Inside a plug-in relay, one insulating piece carries the magnet and all fixed contacts above the base. Take its front face as datum, x across and y up from its centre. Six brass terminals, shanks 4.4 x 0.6 mm, stand at x = 0 and ±10, y = 7.8 and 13.8; two coil tags, 3 x 0.6, at x = ±9.3, y = -8. All shoulder on the front face and are staked 3.5 mm behind it. So is the yoke's tongue, 10 x 2, at y = -14.4. The bobbin seats 2.5 mm in front, with a 6 x 1.6 tenon at y = 2.7.

Pads on the base lie 7.9 mm behind the face at x = ±14, y = ±10.4, with hexagonal holes 1.22 across flats and 2.4 deep. Three 2.2 mm leads pass at y about -14.7, x from 9 to 13 either side. The cover, 33.3 mm square inside, presses on the face's rim. Poles carry 250 V; a push on the magnet can reach 50 N. We need 300,000 a year.

Terminals at 250 V are held here, so I choose flame-retardant PBT-GF30 and mould it with all slots along the pull. The plate is 33.1 mm square and 3.5 mm thick, the depth at which the shanks are staked.

Metal shanks would rattle in slots with moulding clearance. Each of their slots is 0.1 mm oversize and has four small ribs that leave 0.08 mm less than the metal's thickness. They crush as the shank goes in.

Two ribs 2.5 mm high give the bobbin its seat. Between the poles stand barriers 2 mm thick and 5.5 mm high, which lengthen the path over the surface from one terminal to the next. Two openings in the lower edge, 7 mm wide, let the leads through.

Four legs reach down to the pads, tapered 6 degrees to leave the tool easily. Their 1.3 mm spigots are 0.08 mm tight in the hexagons. A shallow pocket behind cores out the plate.

The model, in FreeCAD:

```python
"""Deck."""

import math

import FreeCAD as App
import Part
from FreeCAD import Vector

DRAFT = 0.6
PLAY = 0.2  # running fits of mouldings
SLIP = 0.1  # pegs, rivets and shanks in their holes
GRIP, CRUSH_D = 0.08, 0.8  # press fits in mouldings, and the crush ribs in the deck's slots
SIDE = 36
AXIS_Z = SIDE / 2
PAD_H = 5.2
DECK, DECK_AT, DECK_T = 33.1, 9.6, 3.5
NOTCH_W, NOTCH_D, NOTCH_SLOPE = 11.4, 3, 46
LEG, LEG_Y, LEG_Z, LEG_TAPER = 3.2, 14, 10.4, 6
SPIGOT_D, SPIGOT_L = 1.3, 2  # on each leg, pressed into a hexagonal hole in the base
RIB_T, RIB_H, BARRIER_T, BARRIER_H, BARRIER_L = 1.6, 2.5, 2, 5.5, 8.5
PASSAGE_Y, PASSAGE_W, PASSAGE_H = 11, 7, 3.8  # for the leads
POCKET_W, POCKET_H, POCKET_D, POCKET_AT = 22, 7, 1.5, -2.6
DECK_TOP = DECK_AT + DECK_T
FOOT_Z = 4.6
COIL_H = 16.3
FLANGE = 1
INSULATOR_T = 0.25
TENON_W = 6
TENON_H = 1.6
STACK_PIP_H = 0.25
POLE_H = 2.1
IRON = 2
PIVOT_X, SWING = 42.5, 3  # the armature rocks on the yoke's outer edge
TONGUE_W = 10
YOKE_H = COIL_H + STACK_PIP_H + INSULATOR_T + POLE_H  # pole and yoke edge are ground, and rest on one flat anvil as the core is riveted
POLE_Z = FOOT_Z + YOKE_H
SEAT_Z = 5
PITCH = 10
GAP = 0.87
BLADE_T = 0.3
KINK_AT = -11
MOVING_H = 0.8
FIXED_H = 1.3
STRIP_T = 0.6
TAG_Y = 9.3
TAG_Z = 10
SHANK_W = 4.4
TAG_SHANK_W = 3
POLES = (PITCH, 0, -PITCH)
ARM = App.Placement(Vector(PIVOT_X, 0, POLE_Z), App.Rotation(Vector(0, 1, 0), SWING))
KINK = ARM.multVec(Vector(KINK_AT, 0, SEAT_Z))
BLADE_Z = KINK.z + BLADE_T / 2
REACH = BLADE_T / 2 + MOVING_H + FIXED_H + STRIP_T / 2
CLOSED_Z, OPEN_Z = BLADE_Z + REACH, BLADE_Z - REACH - GAP  # middles of the normally closed and normally open terminals


def rectangle(width, height, z):
    """Corners of a rectangle centred on the z axis."""
    return [Vector(x * width / 2, y * height / 2, z) for x, y in ((-1, -1), (1, -1), (1, 1), (-1, 1))]


def frustum(lower, upper):
    """Solid between two polygons whose sides are parallel."""
    sides = [[lower[i - 1], lower[i], upper[i], upper[i - 1]] for i in range(len(lower))]
    faces = [Part.Face(Part.makePolygon([*points, points[0]])) for points in (lower, upper, *sides)]
    return Part.Solid(Part.Shell(faces))


def rounded(width, height, radius, length, taper):
    """Rounded rectangle centred on the origin, extruded along z and narrowing; a negative length goes down."""
    rise = abs(length)
    inset = rise * math.tan(math.radians(taper))
    inner_w, inner_h = width - 2 * radius, height - 2 * radius
    across = frustum(rectangle(width, inner_h, 0), rectangle(width - 2 * inset, inner_h, rise))
    along = frustum(rectangle(inner_w, height, 0), rectangle(inner_w, height - 2 * inset, rise))
    quarter = Part.makeCone(radius, radius - inset, rise, Vector(0, 0, 0), Vector(0, 0, 1), 90)
    corners = [
        quarter.rotated(Vector(0, 0, 0), Vector(0, 0, 1), 90 * i).translated(Vector(x * inner_w / 2, y * inner_h / 2, 0))
        for i, (x, y) in enumerate(((1, 1), (-1, 1), (-1, -1), (1, -1)))
    ]
    solid = across.multiFuse([along, *corners]).removeSplitter()
    if length < 0:
        solid = solid.rotated(Vector(0, 0, 0), Vector(1, 0, 0), 180)
    return solid


def lowest_edges(shape):
    """Edges of the lowest face."""
    return min(shape.Faces, key=lambda face: face.CenterOfMass.z).Edges


shanks = [*[(y, z, SHANK_W, STRIP_T) for y in POLES for z in (CLOSED_Z, OPEN_Z)],
          *[(y, TAG_Z, TAG_SHANK_W, STRIP_T) for y in (TAG_Y, -TAG_Y)], (0, FOOT_Z - IRON / 2, TONGUE_W, IRON)]
legs = [(x, y) for x in (-LEG_Y, LEG_Y) for y in (-LEG_Z, LEG_Z)]

deck = rounded(DECK, DECK, 0.6, -DECK_T, DRAFT)

# notches and passages widen towards the underside
flare = DECK_T * math.tan(math.radians(DRAFT))
slope = 1 / math.tan(math.radians(NOTCH_SLOPE))


def notch_outline(spread, z):
    """Corners of the notch, with its floor and flanks moved outwards by the spread."""
    half = NOTCH_W / 2 + spread / math.sin(math.radians(NOTCH_SLOPE))
    depth = NOTCH_D + spread
    inner, outer = half - depth * slope, half + slope
    return [Vector(DECK / 2 - depth, -inner, z), Vector(DECK / 2 + 1, -outer, z),
            Vector(DECK / 2 + 1, outer, z), Vector(DECK / 2 - depth, inner, z)]


notch = frustum(notch_outline(flare, -DECK_T), notch_outline(0, 0))
deck = deck.cut(notch).cut(notch.mirror(Vector(0, 0, 0), Vector(1, 0, 0)))
passage = rounded(PASSAGE_W + 2 * flare, 2 * (PASSAGE_H + flare), 1 + flare, DECK_T, DRAFT)
for x in (-PASSAGE_Y, PASSAGE_Y):
    deck = deck.cut(passage.translated(Vector(x, -DECK / 2, -DECK_T)))

leg = rounded(LEG, LEG, 0.8, PAD_H - DECK_AT, LEG_TAPER)
leg = leg.makeFillet(0.3, lowest_edges(leg))
leg.translate(Vector(0, 0, -DECK_T))
spigot = Part.makeCylinder(SPIGOT_D / 2, SPIGOT_L, Vector(0, 0, PAD_H - DECK_TOP - SPIGOT_L))
spigot = spigot.makeChamfer(0.2, lowest_edges(spigot))
leg = leg.fuse(spigot)
for x, y in legs:
    deck = deck.fuse(leg.translated(Vector(x, y, 0)))

# cored out
deck = deck.cut(rounded(POCKET_W, POCKET_H, 1, POCKET_D, 2).translated(Vector(0, POCKET_AT, -DECK_T)))

# ribs that the bobbin seats on
rib_l = 2 * (AXIS_Z - FOOT_Z) - PLAY
rib_inset = 2 * RIB_H * math.tan(math.radians(1))
rib = frustum(rectangle(RIB_T, rib_l, 0), rectangle(RIB_T - rib_inset, rib_l - rib_inset, RIB_H))
for x in (-PITCH / 2, PITCH / 2):
    deck = deck.fuse(rib.translated(Vector(x, 0, 0)))

# barriers between the poles
barrier_y = (CLOSED_Z + OPEN_Z) / 2 - AXIS_Z
barrier = rounded(BARRIER_T, BARRIER_L, 0.6, BARRIER_H, 2)
for x in (-PITCH / 2, PITCH / 2):
    deck = deck.fuse(barrier.translated(Vector(x, barrier_y, 0)))


def slot(x, y, width, height):
    """Rectangular slot through the deck, centred on x and y."""
    return Part.makeBox(width, height, DECK_T, Vector(x - width / 2, y - height / 2, -DECK_T))


# slots for terminals, tags, yoke and bobbin; four ribs grip each metal shank across its thickness
for y, z, width, thickness in shanks:
    opening = slot(y, z - AXIS_Z, width + SLIP, thickness + SLIP)
    for i in (-1, 1):
        for j in (-1, 1):
            at = Vector(y + i * width / 4, z - AXIS_Z + j * (thickness - GRIP + CRUSH_D) / 2, -DECK_T)
            opening = opening.cut(Part.makeCylinder(CRUSH_D / 2, DECK_T, at))
    deck = deck.cut(opening)
deck = deck.cut(slot(0, FOOT_Z + COIL_H - FLANGE + TENON_H / 2 - AXIS_Z, TENON_W + PLAY, TENON_H + PLAY))

result = deck.removeSplitter()
Part.show(result)
```
